Heat barrier inside a firefighting robot's steel body. It covers rear, roof, slope and nose, and an aluminium inner skin 4.5 mm off the steel traps it. Ten a year.

x forward from the rear wall, y left, z up from the ground; inside faces of the steel.
- Rear x 0, half-width 331 to z 470, then 238 at the roof.
- Roof z 628.5 to x 595, half-width 238; slope to x 865, z 458, half-width 200; nose down from there.
- Deck flange with screws up to z 290.
- Roof fittings, x/y: opening 140 at 390/0; beacon 215/−110, screws 28 fore and aft; antennas 26/−175, 57/−222, 238/−212.
- Rear, y/z: lamps ±278/355, screws 28 above and below; panel −205/443, screws 80 each side.
- The body is lowered over an 82 mm inlet flange (rear, z 330) and a 36 mm valve (nose, z 380).
- Posts of 5.4: roof 110/−30, 70/170, 520/±170; rear ±190/340, ±150/570; nose ±130/360; slope y ±140, 170 down.

What stops the heat here is still air, and whatever holds it mustn't burn, so this is needled glass mat, 5 mm thick. The inner skin squeezes it to 4.5, and it can't sag or rub.

It is one piece, cut flat by laser and laid over a form, so no joint lets heat through at the bends. It stays 16 inside the side edges and ends at z 296, above the deck's screws.

The inlet and the valve can't pass through closed holes when the body comes down. They get arches open at the foot, 92 and 50 wide. The roof opening is cleared to 150. Slots free the screws and nuts of beacon, lamps, panel and antennas, so these can be changed with the mat in place. Twelve holes of 6.4 slip over the posts, which hold the mat in position until the inner skin is on.

The model, in CadQuery:

```python
"""Shell blanket."""

import math
import cadquery as cq

BLIND_STANDOFF_D = 5.4
SHEET = 1.5
SHOULDER_Z, ROOF_Z, NOSE_Z = 470, 630, 458
CEILING_Z = ROOF_Z - SHEET
CABIN_X, NOSE_X = 595, 865
SIDE_Y, ROOF_Y, NOSE_Y = 331, 238, 200
BLANKET_T = 5
LINING_Z, LINING_MARGIN = 296, 16
REAR_STUDS = ((-190, 340), (190, 340), (-150, 570), (150, 570))
ROOF_STUDS = ((110, -30), (70, 170), (520, -170), (520, 170))
GLACIS_STUDS, NOSE_STUDS = ((170, -140), (170, 140)), ((-130, 360), (130, 360))
TAIL_Y = 278
TAIL_Z = 355
PANEL_Y = -205
PANEL_Z = 443
LAMP_SCREW = 28
PANEL_SCREW = 80
BEACON_AT = (215, -110)
BEACON_SCREW = 28
STUB_AT, WHIP_AT, VIDEO_AT = (26, -175), (57, -222), (238, -212)
PAN_X = 390
INLET_Z = 330
INLET_FLANGE_D = 82
SPRAYER_Z = 380
ROOF_HOLE = 140
REAR = cq.Plane((0, 0, 0), (0, -1, 0), (-1, 0, 0))
ROOF = cq.Plane((0, 0, CEILING_Z), (1, 0, 0), (0, 0, 1))
GLACIS = cq.Plane((CABIN_X, 0, CEILING_Z), (NOSE_X - CABIN_X, 0, NOSE_Z - CEILING_Z), (CEILING_Z - NOSE_Z, 0, NOSE_X - CABIN_X))
NOSE = cq.Plane((NOSE_X, 0, 0), (0, 1, 0), (1, 0, 0))
SIDES = (-1, 1)  # right, left
TAILS = [(-s * TAIL_Y, TAIL_Z) for s in SIDES]
ANTENNAS = (STUB_AT, WHIP_AT, VIDEO_AT)


def folded(facets, t, r, out):
    """Bent sheet. The facets are polygons on one face of it, each sharing an edge with an earlier one; the first is t thick toward out."""
    facets = [[cq.Vector(*p) for p in f] for f in facets]
    p0, p1, p2 = facets[0][:3]
    normal = (p1 - p0).cross(p2 - p1).normalized()
    normals = [normal if normal.dot(cq.Vector(*out)) > 0 else normal * -1]
    moved, solids = [{} for _ in facets], []
    for k in range(1, len(facets)):
        for j in range(k):
            shared = [p for p in facets[k] if p in facets[j]]
            if len(shared) == 2:
                break
        a, b = shared
        along = (b - a).normalized()
        inward = {}
        for i in (j, k):
            w = sum(facets[i], cq.Vector(0, 0, 0)) * (1 / len(facets[i])) - a
            inward[i] = (w - along * w.dot(along)).normalized()
        u, v = inward[j], inward[k]
        angle, hinge = (u * -1).getAngle(v), v.cross(u).normalized()
        normals.append(normals[j] * math.cos(angle) + hinge.cross(normals[j]) * math.sin(angle))
        toward = 1 if v.dot(normals[j]) > 0 else -1
        radius = r + t if toward > 0 else r
        setback = radius * math.tan(angle / 2)
        ends = []
        for p, way in ((a, along), (b, along * -1)):
            edges, slant = {}, {}
            for i, w in inward.items():
                n = facets[i].index(p)
                beside = (facets[i][n - 1], facets[i][(n + 1) % len(facets[i])])
                edges[i] = next(q - p for q in beside if q not in (a, b))
                slant[i] = edges[i].dot(way) / edges[i].dot(w) * setback
            end = p + way * max(0, *slant.values())
            ends.append(end)
            for i, w in inward.items():
                n = facets[i].index(p)
                corner = [end + w * setback]
                if (end - p).Length - slant[i] > 0.01 and edges[i].Length > 40:
                    run = min(6 * setback + 6, 0.4 * edges[i].Length)
                    corner.append(p + edges[i].normalized() * run)
                first = facets[i][n - 1] in (a, b)
                moved[i][n] = corner if first else corner[::-1]
        start, end = (p + u * setback for p in ends)
        strip = cq.Wire.makePolygon([start, end, end + normals[j] * t, start + normals[j] * t], close=True)
        centre = start + normals[j] * (toward * radius)
        solids.append(cq.Solid.revolve(cq.Face.makeFromWires(strip), math.degrees(angle), centre, centre + hinge))
    for facet, n, changes in zip(facets, normals, moved):
        outline = [q for i, p in enumerate(facet) for q in changes.get(i, [p])]
        face = cq.Face.makeFromWires(cq.Wire.makePolygon(outline, close=True))
        solids.append(cq.Solid.extrudeLinear(face, n * t))
    return cq.Workplane(obj=solids[0].fuse(*solids[1:], tol=1e-5).clean())


def spine(inset, margin, foot):
    """Roof, rear wall, glacis and nose, set in from the skin and drawn back from its edges."""
    ceiling = CEILING_Z - inset
    dip = math.atan2(CEILING_Z - NOSE_Z, NOSE_X - CABIN_X)
    brow, nose = CABIN_X - inset * math.tan(dip / 2), NOSE_X - inset
    chin = NOSE_Z - inset * math.tan(math.pi / 4 - dip / 2)

    def across(x, y, z):
        return [(x, margin - y, z), (x, y - margin, z)]

    eave, ridge, lip = across(inset, ROOF_Y, ceiling), across(brow, ROOF_Y, ceiling), across(nose, NOSE_Y, chin)
    shoulder, base, toe = across(inset, SIDE_Y, SHOULDER_Z), across(inset, SIDE_Y, foot), across(nose, NOSE_Y, foot)
    return [eave + ridge[::-1], [*eave, shoulder[1], base[1], base[0], shoulder[0]], ridge + lip[::-1], lip + toe[::-1]]


inset = BLANKET_T
t = BLANKET_T
r = BLANKET_T + 1
stud_hole = BLIND_STANDOFF_D + 1

layer = folded(spine(inset, LINING_MARGIN, LINING_Z), t, r, (0, 0, 1))
layer = layer.cut(cq.Workplane(ROOF).workplane(offset=-8).pushPoints([(PAN_X, 0)]).circle((ROOF_HOLE + 10) / 2).extrude(9))

for plane, at, length, width, angle in (
        (ROOF, BEACON_AT, 2 * BEACON_SCREW, 24, 0), *((ROOF, (x, y - 30), 60, 26, 90) for x, y in ANTENNAS[1:]), (ROOF, STUB_AT, 1, 22, 90),
        (REAR, (0, INLET_Z - 30), 60, INLET_FLANGE_D + 10, 90), (NOSE, (0, SPRAYER_Z - 50), 100, 50, 90),
        (REAR, (-PANEL_Y, PANEL_Z), 2 * PANEL_SCREW, 24, 0), *((REAR, at, 2 * LAMP_SCREW, 24, 90) for at in TAILS)):
    layer = layer.cut(cq.Workplane(plane).workplane(offset=-8).pushPoints([at]).slot2D(length + width, width, angle).extrude(9))

for plane, studs in ((REAR, REAR_STUDS), (ROOF, ROOF_STUDS), (GLACIS, GLACIS_STUDS), (NOSE, NOSE_STUDS)):
    layer = layer.cut(cq.Workplane(plane).workplane(offset=-8).pushPoints(studs).circle(stud_hole / 2).extrude(9))

result = layer
```
